Design the lid of a small quadcopter's body. The battery rides on it and the video transmitter hangs below. Measure from the craft's centre, x to the tail.

- M2 standoffs at x = -25 and 39.5, y = ±9.
- Transmitter on M2 spacers at x = -19 and 1, y = ±10.
- Tabs of two upright cheeks, 1.5 mm thick and 6.2 mm long, centred on x = -34, y = ±8.75.
- Between the cheeks a 14 mm wide camera tilts 40° up or down about an axis at x = -35.5, 7.5 mm below the plate's underside. Its lens, 8 mm across, reaches 8.5 mm ahead of that axis and at full tilt rises 1 mm past the underside, so the nose must be open there.
- Propeller tips sweep 38.1 mm round x = ±50.2, y = ±50.2, level with this plate. Bending and play bring them up to 1.4 mm nearer.
- Two closed rubber bands, 5 mm wide and 9 mm inside when slack, go round plate and battery and must not creep along.
- Two 2.3 mm battery leads rise side by side at x = 41, y = 0.
- The 42 g battery presses down with 3.6 N at full thrust.
- 10,000 a year, used outdoors in the dry.

The propellers limit the tail, where the standoffs need width. With corners rounded to 2.3 mm, the plate is 22.8 mm wide there and stays 2 mm from the blade tips, more than the 1.4 mm they can move.

Between the standoffs it narrows to a waist of 14.6 mm for the bands. The two ears for the rear transmitter screws stand out in that waist, so one band sits on each side of them and neither can creep past.

It is routed from 1.5 mm phenolic laminate. Three slots cross the narrowest section near x = -3 and leave 9.8 mm of sheet. With the battery's whole load there, the moment is 3.6 x 22 x 42.5 / 64.5 = 52 N mm and the stress 52 / 3.7 = 14 MPa, low for this sheet.

A notch in the tail, open to the rear, lets the battery leads rise. The cheeks' mortises are slots of 7.25 x 1.6 mm whose round ends bear on the tabs' corners.

A notch in the nose, cut back to x = -38.2, lets the lens rise. At 40° the top of the lens crosses the plate's underside (7.5 - 4 cos 40°) / tan 40° - 4 sin 40° = 2.7 mm ahead of the axis, also at x = -38.2, so it just meets the notch's edge, which stops the camera there.

CAD program (CadQuery, mm):

```python
"""Top plate."""

import cadquery as cq

M2_CLEAR = 2.2
PLATE_T = 1.5
NOSE = [(-38.2, 3, 6), (-42.5, 9.9, 1.6)]
TAIL = [(42, 6.6, 2), (37.5, 3.2, 3)]
TOP_OUTLINE = [*NOSE, (-19.5, 13.2, 6), (-5.5, 7.3, 10), (14, 7.3, 40), (42, 11.8, 2.3), *TAIL]
WINDOW_OUTLINE = [(-35, 3, 1), (-33, 5, 1), (-29, 5, 1)]
STANDOFFS = [(x, side * 9) for x in (-25, 39.5) for side in (1, -1)]
EAR_D = 5.2
SLOT_W, SLOT_PITCH = 1.6, 4.5
TOP_SLOTS = [(-22.5, 4, 0), (11, 35, 0), *[(x0, x1, side * SLOT_PITCH) for x0, x1 in ((-19.5, -2), (17.5, 35)) for side in (1, -1)]]  # from x, to x, y
BAY_W = 16  # for a 14 mm nano camera
CHEEK_Y = (BAY_W + PLATE_T) / 2
TAB_X = -34
MORTISE_L, MORTISE_W = 7.25, 1.6  # its round ends bear on the tab's four corners
VTX_X = -9
VTX_PITCH = 20
VTX_HOLES = [(VTX_X + i * VTX_PITCH / 2, j * VTX_PITCH / 2) for i in (-1, 1) for j in (1, -1)]
BAND_X = VTX_X + VTX_PITCH / 2


def outline(half):
    """A face, symmetric about x, from the rows of its upper half."""
    rows = half + [(x, -y, r) for x, y, r in reversed(half) if y]
    points = [(x, y) for x, y, _ in reversed(rows)]
    shape = cq.Sketch().polygon([*points, points[0]])
    for x, y, r in rows:
        shape = shape.reset().vertices(cq.selectors.NearestToPointSelector((x, y, 0))).fillet(r)
    return shape.reset()


def slots(rows):
    shape = cq.Workplane("XY")
    for x0, x1, y in rows:
        shape = shape.union(cq.Workplane("XY", origin=((x0 + x1) / 2, y, 0)).slot2D(x1 - x0, SLOT_W).extrude(PLATE_T))
    return shape


def cage_openings():
    """The camera's window and the cheeks' two mortises."""
    window = cq.Workplane("XY").placeSketch(outline(WINDOW_OUTLINE)).extrude(PLATE_T)
    mortises = (
        cq.Workplane("XY")
        .pushPoints([(TAB_X, side * CHEEK_Y) for side in (1, -1)])
        .slot2D(MORTISE_L, MORTISE_W)
        .extrude(PLATE_T)
    )
    return window.union(mortises)


# ears for the transmitter, between the bands
ears = cq.Workplane("XY", origin=(BAND_X, 0, 0)).slot2D(VTX_PITCH + EAR_D, EAR_D, 90).extrude(PLATE_T)

plate = (
    cq.Workplane("XY")
    .placeSketch(outline(TOP_OUTLINE))
    .extrude(PLATE_T)
    .union(ears)
    .edges("|Z")
    .edges(
        cq.selectors.BoxSelector(
            (BAND_X - EAR_D / 2 - 0.1, 1 - VTX_PITCH / 2, -1),
            (BAND_X + EAR_D / 2 + 0.1, VTX_PITCH / 2 - 1, PLATE_T + 1),
        )
    )
    .fillet(1.1)
    .cut(cage_openings())
    .cut(slots(TOP_SLOTS))
    .faces(">Z")
    .workplane(origin=(0, 0, PLATE_T))
    .pushPoints([*STANDOFFS, *VTX_HOLES])
    .hole(M2_CLEAR)
)

result = plate
```
